Inside a freezing cylinder of 90 mm bore, a beater turns at 140 rpm. Twelve vanes on its shaft drive the ice cream to the front.

- The shaft is 22 mm in diameter, stainless steel; the vanes become part of it for good.
- They stand in three rows of four, each pitched 35 degrees from the plane square to the shaft.
- Scrapers leave a free sector of 80 degrees for each row.
- Along the shaft, the tightest place is 42 mm long, between the head's face and the first spider.
- The wall must not be touched, yet little ice cream should be left unswept.
- A jam brings 63 N m on the shaft; assume the vanes share it equally.
- Food contact, washed daily by hand.
- 14,400 a year.

At 14,400 a year the vane should be a flat piece that needs no bending, so the pitch comes from how it is set on the shaft. It is laser cut from 4 mm 304, which welds to the shaft, then tumbled because hands wash it, and passivated after welding.

The blade widens from 18 mm at the root to 56 mm at the tip. Pitched, it fills about 68 of the 80 degrees and 35 mm along the shaft. The outer edge is an arc flatter than the bore, since pitching shortens the blade's width. It stays about 1.5 mm off the wall. The root is hollowed to sit on the shaft.

In a jam each vane takes 5.25 N m. At a mean radius of 30 mm that is 175 N round the shaft, or 305 N square to the blade. At the root it bends with 305 x 19 / 48 = 121 MPa, against about 210 for yield.

CAD program (OpenSCAD, mm):

```openscad
// Beater flight.

$fn = 240;

BEATER_D = 22;
FLIGHT_T = 4;
FLIGHT_ROOT = [9.4, 9];
FLIGHT_TIP = [36, 28];
FLIGHT_R = 43.4;

// Points of an arc from [end.x, -end.y] through [crown, 0] to end.
function arc(end, crown) =
    let (
        rise = crown - end.x,
        r = (end.y * end.y + rise * rise) / (2 * rise),
        half = asin(end.y / r),
        steps = ceil($fn * half / 180)
    )
    [for (i = [0 : steps])
        let (a = half * (2 * i / steps - 1))
        [crown - r + r * cos(a), r * sin(a)]];

// A piece cut from sheet, in the XY plane.
module flat_piece(t) {
    linear_extrude(height = t) children();
}

root = arc(FLIGHT_ROOT, BEATER_D / 2 + 0.08);
tip = arc(FLIGHT_TIP, FLIGHT_R);

flat_piece(FLIGHT_T)
    polygon(concat(tip, [for (i = [len(root) - 1 : -1 : 0]) root[i]]));
```
